A technician opens this door with a screwdriver to change the battery of a home robot. It fills an opening 106 x 28 mm with 4 mm corners in a body whose outside there has a radius of about 97 mm round an upright axis, and it lies flush. Two tabs with 2.3 mm pilot holes for 2.9 mm screws face outward 78 mm behind the axis, 46.5 to each side at mid-height. The 200 g pack ends 75.2 mm behind the axis, and a foam pad 50 x 12 x 4, bonded to the door and squeezed by 1.2, must stop it rattling; the pack's plug needs the space from 19 to 35.5 mm left of the middle. The door belongs to the battery's fire enclosure, and 3,000 are made yearly.

Flush fit and fire rating settle most of this. The door is moulded in V0 ABS with a 2.5 mm wall that follows the body's curve, and a 0.3 mm gap all round.

The tabs lie about 7 mm under the skin at the screws, so each screw sits in a well 6.6 mm across with a 2 mm floor that rests on its tab. The 5.5 mm heads sink below the surface.

The pad needs a flat seat 78 mm behind the axis: 78 - 4 + 1.2 = 75.2, where the pack ends. A solid block there would sink the outer face, so three ribs, 1.0 mm thick at the tip and 15 apart, carry it. They are centred 12.5 mm right of the middle, so the pad ends 12.5 mm left of it, 6.5 short of the plug.

The root sets the ribs' thickness: above about 60% of the 2.5 mm wall, or 1.5 mm, sink lines may show on the outer face. The longest rib is 16.7 mm deep, and 0.75 degrees of draft on each side brings it to 1.0 + 2 x 16.7 x tan 0.75° = 1.4 mm. A tip of 1.4 would grow to 1.8, nearly three quarters of the wall.

The model, in FreeCAD:

```python
"""Battery door, where it sits in the robot: the origin lies on the floor under the body's axis, x points to the left, y to the rear and z up. The opening's mid-height is z = 77."""

import math
import FreeCAD as App
import Part
from FreeCAD import Vector

BODY = [(2, 56, 56, 56), (7, 62, 62, 62), (25, 78.5, 78.5, 78.5), (50, 93, 93, 93), (85, 97.5, 97, 97), (120, 95, 93, 90),
        (150, 86.5, 82, 78), (175, 76, 70, 67.5), (190, 71, 66.5, 67), (202, 71.5, 70.5, 76), (207, 73, 74, 82)]
DRAFT = 0.75
SKIN_DRAFT = 1.5
DOOR, DOOR_Z, DOOR_SCREW_X, DOOR_SEAT_Y, DOOR_GAP = (106, 28, 4), 77, 46.5, 78, 0.3
CLEAR = 3.4
WELL = 6.6
WELL_WALL = 1.8
PLATE = 2.5
PAD = (50, 12, 4)
DOOR_PAD_X, DOOR_RIB_PITCH = -12.5, 15  # the door's pad leaves the plug its room
FAR = 110  # a distance that lies outside the skin


def sin(degrees):
    return math.sin(math.radians(degrees))


def cos(degrees):
    return math.cos(math.radians(degrees))


def tan(degrees):
    return math.tan(math.radians(degrees))


def pair(x, *rest):
    return [(-x, *rest), (x, *rest)]


def bosses(spots, start, end, d, draft=DRAFT):
    """Drafted round bosses, d across at the level start and wider at the level end."""
    length = end - start
    return [Part.makeCone(d / 2, d / 2 + length * tan(draft), length, Vector(x, start, z), Vector(0, 1, 0)) for x, z in spots]


def rectangle(x, y, z, width, height):
    """An upright rectangle at y, centred on x and z."""
    corners = [(-1, -1), (1, -1), (1, 1), (-1, 1), (-1, -1)]
    return Part.makePolygon([Vector(x + i * width / 2, y, z + k * height / 2) for i, k in corners])


def ribs(spots, tip, root, width, height):
    """Drafted ribs, width by height at the level tip and thicker at the level root."""
    grow = 2 * abs(root - tip) * tan(DRAFT)
    return [Part.makeLoft([rectangle(x, at, z, width + more, height + more) for at, more in ((tip, 0), (root, grow))], True, True) for x, z in spots]


BODY_CURVE = Part.BSplineCurve()
BODY_CURVE.interpolate(Points=[Vector(*row[1:]) for row in BODY], Parameters=[row[0] for row in BODY])


def body_size(z, depth=0):
    """Half width, front and back reach at height z, at depth under the skin."""
    low, here, high = (BODY_CURVE.value(z + step) for step in (-0.5, 0, 0.5))
    return [size - depth * math.hypot(1, b - a) for a, size, b in zip(low, here, high)]


BODY_LEVELS = [3, 10, 18, 27, 37, 48, 60, 72, 85, 98, 111, 124, 137, 150, 162, 173, 183, 191, 199, 206]


def body_skin(depth=0):
    """The rear half of the body as a solid, at depth under the skin. It runs a little past the seam."""
    sections = []
    for z in BODY_LEVELS:
        half, _, reach = body_size(z, depth)
        turns = [k * (198 + 2 * depth) / 18 - 9 - depth for k in range(19)]
        points = [Vector((half - reach * tan(SKIN_DRAFT) * sin(t) * cos(t) ** 2) * cos(t), reach * sin(t), z) for t in turns]
        curve = Part.BSplineCurve()
        curve.interpolate(Points=points, Parameters=turns)
        sections.append(Part.Wire([curve.toShape(), Part.LineSegment(points[-1], points[0]).toShape()]))
    return Part.makeLoft(sections, True, False, False, 8)


def through_skin(grow):
    """The door's outline drawn along y through the rear wall."""
    width, height = DOOR[0] + 2 * grow, DOOR[1] + 2 * grow
    block = Part.makeBox(width, FAR - 50, height, Vector(-width / 2, 50, DOOR_Z - height / 2))
    return block.makeFillet(DOOR[2] + grow, [e for e in block.Edges if e.BoundBox.YLength > 1])


def wells(spots, seat, floor):
    """The hollows of screw wells that open to the rear; seat is the face that they stand on."""
    return bosses(spots, seat + floor, FAR, WELL)


screws = pair(DOOR_SCREW_X, DOOR_Z)

fittings = bosses(screws, DOOR_SEAT_Y, FAR, WELL + 2 * WELL_WALL)
fittings += ribs([(DOOR_PAD_X + k * DOOR_RIB_PITCH, DOOR_Z) for k in (-1, 0, 1)], DOOR_SEAT_Y, FAR, 1, PAD[1])  # draft brings them to 1.4 at the wall
inside = body_skin(1)
fittings = [fitting.common(inside) for fitting in fittings]

door = through_skin(-DOOR_GAP).common(body_skin()).cut(body_skin(PLATE))
door = door.fuse(fittings).removeSplitter()
door = door.cut(wells(screws, DOOR_SEAT_Y, 2))
door = door.cut([Part.makeCylinder(CLEAR / 2, FAR, Vector(x, 0, z), Vector(0, 1, 0)) for x, z in screws])

result = door
Part.show(result)
```
